- Lets a power supply be taken off an upright electronics tray from the rear, when the tray's front can't be reached.
- Supply: 97 wide, 129 high, 30 deep, 0.34 kg. Its only fixings are two M3 threads in its back, 78 apart on the vertical centre line, 5 deep.
- Tray: 2 mm sheet with two M4 threads on the horizontal centre line, 114 apart. It has 8 mm holes behind the supply's two fixings.
- Inside an enclosed hood, dry, up to 35 °C around it. The plate isn't seen.
- Neighbours leave a room 140 wide and 135 high on the tray.
- 12 a year.

The supply's threads face the tray, so its screws can't be turned once it is in place. An adapter solves that: the supply is screwed to it on the bench, and the adapter is screwed to the tray from the rear.

A flat piece of 2 mm 5052 is enough for 3.3 N. It is laser-cut to 130 × 110 mm with 3 mm corners, tumbled and left bare, as nobody sees it.

The width follows from the tray's threads at ±57 mm, with 8 mm from their centres to the edge, which leaves 5.75 mm of metal outside the 4.5 mm holes. There the M4 heads stand clear of the supply's sides at ±48.5 mm, so a key reaches them straight from behind. The two supply holes are 3.4 mm, 78 mm apart; M3 × 5 screws use 3 mm of thread, and their heads sink into the tray's 8 mm holes, so the plate lies flat.

CAD program (build123d, mm):

```python
"""Supply plate. The supply comes out on it, from the rear."""

from build123d import *

SHEET = 2
CLEAR = {3: 3.4, 4: 4.5, 5: 5.5, 6: 6.6}
SUPPLY_HOLES = 78
SUPPLY_PLATE, SUPPLY_PLATE_SCREWS = (130, 110), [(-57, 0), (57, 0)]

with BuildPart() as piece:
    with BuildSketch():
        RectangleRounded(*SUPPLY_PLATE, 3)
        for d, places in ((CLEAR[4], SUPPLY_PLATE_SCREWS), (CLEAR[3], [(0, end * SUPPLY_HOLES / 2) for end in (-1, 1)])):
            with Locations(*places):
                Circle(d / 2, mode=Mode.SUBTRACT)
    extrude(amount=SHEET)

result = piece.part
```
